The forearm of a blasting robot turns on a driven joint at one side of the arm and on this fixed pivot at the other. It sits in a 44 mm bore in the arm's 10 mm side plate; measured outward from that plate's outside, the forearm's cheek lies from 3 to 15 mm, a 40 × 52 × 7 lip seal from 8 to 15 mm, and a 35 × 62 × 14 ball bearing from 21 to 35 mm, whose inner ring is held by a washer and an M8 screw. The bearing loads it with up to 5.5 kN radially, and the seat for the opposite drive is milled afterwards, true to this pivot; grit surrounds the joint, and 20 are built a year.

This pivot is a datum as well as a journal, so all its diameters are turned from one bar. S355 welds well to the side plate.

A 43.9 mm spigot as long as the plate is thick fills the 44 mm bore. A 50 mm collar, 2 mm thick, stops it against the plate and stays clear of the cheek at 3 mm. From there a 40 mm journal runs under the lip seal to 21 mm, where its shoulder locates the bearing.

The bearing seat is 34.98 mm, a sliding fit, and ends at 34.5 mm. That is 0.5 mm short of the ring's face, so the washer clamps the ring and not the stub. The M8 thread is 20 mm deep.

Bending is greatest where the 40 mm journal meets the collar: 5,500 N × 26 mm on 6,280 mm³, or 23 MPa.

The model, in FreeCAD:

```python
"""Elbow stub."""

import FreeCAD as App
import Part
from FreeCAD import Vector

PITCH = {3: 0.5, 4: 0.7, 5: 0.8, 6: 1, 8: 1.25, 10: 1.5, 12: 1.75, 16: 1.5, 18: 1, 20: 1.5, 24: 1.5}  # fine from M16 on
SLIP = 0.02  # a shaft lies so much under its bore
STUB_PILOT = 44
SIDE_T = 10
ARM_W = 82
CHEEK_T = 12
FORE_W = 85
IDLER_BEARING = (35, 62, 14)
IDLER_SEAL = (40, 52)
IDLER_SEAT = 6


def holes(shape, points, diameter, depth):
    for point in points:
        shape = shape.cut(Part.makeCylinder(diameter / 2, depth, point - Vector(0, 0, depth)))
    return shape


def tapped(shape, points, size, depth):
    """Blind tapped holes, drilled three pitches deeper."""
    shape = holes(shape, points, size, depth)
    return holes(shape, points, round(size - PITCH[size], 1), depth + 3 * PITCH[size])


def revolved(steps, edge=0.5):
    """A round body about z. Steps are (diameter, from, to); each outside corner gets a lead-in chamfer."""
    points = [Vector(d / 2, 0, z) for d, *ends in steps for z in ends]
    points += [Vector(0, 0, steps[-1][2]), Vector(0, 0, steps[0][1])]
    profile = []
    for before, here, after in zip(points[-1:] + points, points, points[1:] + points[:1]):
        into, out = here - before, after - here
        if here.x and into.cross(out).y < 0 and min(into.Length, out.Length) > 2.2 * edge:
            profile += [here - into * (edge / into.Length), here + out * (edge / out.Length)]
        else:
            profile.append(here)
    face = Part.Face(Part.makePolygon(profile + profile[:1]))
    return face.revolve(Vector(0, 0, 0), Vector(0, 0, 1), 360)


gap = FORE_W - ARM_W

seat = gap + CHEEK_T + IDLER_SEAT
stub = revolved([(STUB_PILOT - 0.1, -SIDE_T, 0), (50, 0, 2), (IDLER_SEAL[0], 2, seat), (IDLER_BEARING[0] - SLIP, seat, seat + IDLER_BEARING[2] - 0.5)])
stub = tapped(stub, [Vector(0, 0, seat + IDLER_BEARING[2] - 0.5)], 8, 20)

result = stub
Part.show(result)
```
